- A helicopter's wooden blade can swing in its plane about one bolt. Two of these, above and below its root, must hold it spread by friction alone and damp its swing.
- The root is 28 mm thick, faced with anodised aluminium that is left unpainted where it rubs. The two metal straps that hold it are 40 mm apart and 34 mm wide, with round ends.
- Two 12 mm bolts pass through, 35 mm apart. The blade swings about the outer one, which has a 16 mm hole in the root. To clear the inner one, the root is cut away beyond 26.5 mm from the outer bolt's axis, but for a strip that begins 9.8 mm to one side of the line through the bolts.
- Springs press with 2.9 kN at each bolt.
- The blade folds a quarter turn by hand and must not seize after weeks in the rain.
- 30 a year.

This is a brake lining as much as a spacer. Metal on metal could gall and seize, and a soft plastic would creep and let the springs relax. Cotton-phenolic laminate rubs steadily against anodised aluminium and keeps its thickness under load.

The gap gives the thickness: (40 - 28) / 2 = 6 mm. The outline follows the strap, 34 mm wide with round ends about both bolts, so the whole strap backs it. Under 5.8 kN that is about 3 MPa on the strap's side. The cut-away root leaves about 1270 mm² to rub on, so the mean there is about 4.6 MPa, with more at the edges round the inner bolt. Both are far below what the laminate bears.

The holes are 12.4 mm, so the lining never hangs on a bolt and the springs' force reaches its faces.

It is milled from sheet. The friction depends on moisture and wear, so the holding moment has to be measured on the first blades.

The part in CadQuery (millimetres):

```python
"""Root spacer."""

import cadquery as cq

GRIP_H = 40
STRAP_W = 34
ROOT_PITCH = 35
ROOT_T = 28
ROOT_BOLT = 12
ROOT_SPACER = (GRIP_H - ROOT_T) / 2


def make_root_spacer():  # the friction lining that holds a blade spread and damps its lag
    return (
        cq.Workplane("XY")
        .slot2D(ROOT_PITCH + STRAP_W, STRAP_W)
        .pushPoints([(-ROOT_PITCH / 2, 0), (ROOT_PITCH / 2, 0)])
        .circle((ROOT_BOLT + 0.4) / 2)
        .extrude(ROOT_SPACER)
    )


result = make_root_spacer()
```
